Inside a massage head, a small gear motor must swing a tip round in a circle of 2 mm radius, at 90 rpm. Your part joins the two.

Datum: the head's front face, sizes inward. The motor's shaft is 4 mm thick with a flat (3.5 mm across) and ends 18 mm in; the flat is 8 mm long. Two ball bearings, 12 × 24 × 6 mm, stand side by side from 1.5 to 13.5 mm. They may not be pressed on through their balls. A screwdriver reaches your part through a hole in the housing, 21 mm in. A cover with a 15.6 mm bore surrounds the front 1.5 mm.

The tip rides on a 5 mm pin, parallel to the axis, whose foot is 7.5 mm long and 5.02 mm thick. At the tip, 32 mm in front of the datum, act 50 N inward and 25 N sideways. Motor torque peaks at 0.4 N m. Yearly need: 300.

Everything here is round and short, so it is turned from bar, in stainless 303 because massage oil and moisture reach the head. It is 24 mm long.

A 15 mm collar at the front rests on the first bearing's inner ring and passes the 50 N into it; it turns 0.3 mm clear of the cover. The seat behind is 11.98 mm, so the spindle slides into both inner rings with 0.02 mm of play and is held by retaining compound. No fitting force passes the balls. Farther in, the diameter drops to 11.6 mm to ease assembly.

The pin's hole is reamed to 5 mm, 2 mm off the axis and 9 deep, so the foot is a press fit and does not touch bottom. From the other end a 4.02 mm bore, 8 deep, takes 6 mm of the motor's shaft. About 5 mm of metal stays between the two holes. An M3 set screw, 21 mm in, bears on the flat.

CAD program (build123d, mm):

```python
"""Spindle. z runs outward along the head's axis; the head's front face, the datum, lies at z = 124."""

from functools import cache
from typing import NamedTuple
from build123d import *

PUSH = 0.02
LEAD_IN, EDGE = 0.5, 0.3  # chamfers
HEAD_END = 124
HEAD_MOTOR_Z = 94
SET_SCREW_Z = 103
HEAD_COVER_T = 1.5
HEAD_BEARING = (12, 24, 6)
TIP_BEARING = (5, 13, 4)
THROW = 2
FLIP = Rot(180, 0, 0)
PITCH = {2.5: 0.45, 3: 0.5, 4: 0.7, 5: 0.8, 6: 1, 8: 1.25, 12: 1.5}  # M12 is a fine thread
WORLD = Location()


class Bore(NamedTuple):
    """A hole that enters against the z of its place. With thread (its depth), d is the thread's size."""
    at: Location
    d: float
    depth: float
    thread: float = 0
    sink: float = 0
    kind: str = "drill"  # or "flat" (a counterbore), or "ream"


def tapped(places, m, thread, through=False):
    return [Bore(at, m, thread + (0 if through else 3 * PITCH[m]), thread) for at in places]


def plain(places, d, depth, kind="drill"):
    return [Bore(at, d, depth, kind=kind) for at in places]


def bolt_circle(pcd, count, z, start=None):
    start = 180 / count if start is None else start
    return [Rot(0, 0, start + k * 360 / count) * Pos(pcd / 2, 0, z) for k in range(count)]


def radial(d, count, z, start=0):
    return [at * Rot(0, 90, 0) for at in bolt_circle(d, count, z, start)]


def turned(profile, at=WORLD):
    """A solid of revolution about z from (diameter, z) corners; a third number chamfers that corner, a negative one rounds it."""
    with BuildPart() as body:
        with BuildSketch(Plane.XZ) as half:
            Polygon(*[(d / 2, z) for d, z, *_ in profile], align=None)
            for d, z, *edge in profile:
                if edge:
                    corner = half.vertices().sort_by_distance((d / 2, z, 0))[0]
                    chamfer(corner, edge[0]) if edge[0] > 0 else fillet(corner, -edge[0])
        revolve(axis=Axis.Z)
    return body.part.solid().moved(at)


def drill(bores):
    """Cuts the holes from the part that is being built."""
    for kind in ("flat", "drill", "ream"):
        tools = []
        for b in (b for b in bores if b.kind == kind):
            core = round(b.d - PITCH[b.d], 2) if b.thread else b.d
            mouth = [(b.sink, 0.5), (b.sink, 0), (b.d, (b.d - b.sink) / 2)] if b.sink else [(b.d, 0.5)]
            run_out = [(b.d, -b.thread), (core, -b.thread), (core, -b.depth)] if 0 < b.thread < b.depth else [(b.d, -b.depth)]
            tools.append(turned([(0, 0.5), *mouth, *run_out, (0, -b.depth - (0 if kind == "flat" else 0.2 * core))], b.at))
        if tools:
            add(tools, mode=Mode.SUBTRACT)


def round_piece(profile, bores=()):
    with BuildPart() as piece:
        add(turned(profile))
        drill(bores)
    return piece.part


HEAD_SEAT = HEAD_END - HEAD_COVER_T - 2 * HEAD_BEARING[2]
SPINDLE_START, SPINDLE_COLLAR = HEAD_MOTOR_Z + 6, HEAD_BEARING[0] + 3
CRANK = Pos(THROW, 0, HEAD_END)


def spindle_profile():
    d, collar = HEAD_BEARING[0], HEAD_END - HEAD_COVER_T
    return [(0, SPINDLE_START), (d - 0.4, SPINDLE_START, LEAD_IN), (d - 0.4, HEAD_SEAT - 1), (d - PUSH, HEAD_SEAT), (d - PUSH, collar), (SPINDLE_COLLAR, collar),
            (SPINDLE_COLLAR, HEAD_END, EDGE), (0, HEAD_END)]


def spindle_holes():
    return plain([Pos(0, 0, SPINDLE_START) * FLIP], 4.02, 8, "ream") + plain([CRANK], TIP_BEARING[0], 9, "ream") + tapped(radial(HEAD_BEARING[0], 1, SET_SCREW_Z), 3, 5.5, True)


@cache
def make_spindle():
    return round_piece(spindle_profile(), spindle_holes())


result = make_spindle()
```
